On a rack-carrying vehicle, the rear end of the rack hangs over a thin cover. Near each side something must keep the rack's corner from scraping this cover or catching under the guide rail behind it.
- Cover: 5 mm aluminium, top 672 mm above the floor, reachable only from above.
- Rack: its base passes sideways at 680 mm and dips a few millimetres under load.
- Guide rail: its face is the rack's rear limit, and its underside is at 710 mm. The rail itself takes the rack's push.
- Place: centred 655 mm either side of the centreline. A screw head of 20 mm diameter stands at 735 mm, under the rail.
- The contact is rubbing steel, many times a shift, with no repainting.
- Need: 40 a year.

There are only 8 mm between cover and rack, so the part has to be thin, and paint would soon rub off it. I use 4 mm stainless 304, laser-cut, folded once and polished. It leaves 4 mm under a level rack, and when the rack dips, its corner should slide on the steel instead of the aluminium.

The rack comes in sideways, so its corner has to get onto the plate from the side. Against a square edge, a corner that has dipped more than 4 mm would jam, or tear the plate off. So both sides have a slope on the face toward the rack, 15 mm long and down to 1 mm thick at the edge. It is ground along the whole flat blank before folding, so that it runs on through the bend. It takes a dip of up to 7 mm, and ends 5 mm short of the screw heads.

The foot is 120 mm wide and reaches 110 mm forward from the heel. At the heel a 33 mm upstand stands flush with the guide rail's face. It closes the 38 mm opening under the rail to 5 mm, too little for a rack's corner to enter.

Two M4 countersunk screws, 70 mm apart, go down into threads in the cover. Their heads need 2.5 mm of the 4 mm sheet, so neither head stands up in the rack's way. Tumbling takes the burr off the edges. The same piece serves both sides.

The part in CadQuery (millimetres):

```python
"""Skid plate."""

import math
import cadquery as cq

CLEAR = {3: 3.4, 4: 4.5, 5: 5.5, 6: 6.6, 8: 9, 10: 11, 12: 13.5, 14: 15.5, 16: 17.5, 20: 22}  # ISO 273 medium
SUNK_HEAD = 2.24  # ISO 10642, times the thread
SKID = (120, 110, 33, 4)
SKID_SLOPE = 15, 1  # on both sides, ground before folding: its length, and the thickness left at the edge
SKID_SCREWS = [(-35, 65), (35, 65)]


def angle_bracket(width, foot, high, t):
    """A folded angle: the foot lies along +y from the heel, the upright rises along z."""
    outer = 2 * t * (1 - math.sqrt(0.5))
    inner = t * (2 - math.sqrt(0.5))
    return (
        cq.Workplane("YZ")
        .moveTo(foot, 0)
        .lineTo(2 * t, 0)
        .threePointArc((outer, outer), (0, 2 * t))
        .lineTo(0, high)
        .lineTo(t, high)
        .lineTo(t, 2 * t)
        .threePointArc((inner, inner), (2 * t, t))
        .lineTo(foot, t)
        .close()
        .extrude(width / 2, both=True)
    )


def slope_sides(plate, width, foot, t, run, edge):
    """Thins a folded angle toward both sides, on its inner face and on through the bend."""
    far = foot + 10
    space = cq.Workplane("YZ")
    for step, left in ((width / 2 - run, t), (run, edge)):
        mid = 2 * t - (2 * t - left) * math.sqrt(0.5)
        space = (
            space.workplane(offset=step)
            .moveTo(left, far)
            .lineTo(left, 2 * t)
            .threePointArc((mid, mid), (2 * t, left))
            .lineTo(far, left)
            .lineTo(far, far)
            .close()
        )
    space = space.loft(ruled=True, combine=False)
    return plate.cut(space).cut(space.mirror("YZ"))


def make_skid_plate():
    width, foot, _, t = SKID
    plate = slope_sides(angle_bracket(*SKID), width, foot, t, *SKID_SLOPE)
    return (
        plate.copyWorkplane(cq.Workplane("XY", origin=(0, 0, t)))
        .pushPoints(SKID_SCREWS)
        .cskHole(CLEAR[4], SUNK_HEAD * 4, 90)
    )


result = make_skid_plate()
```
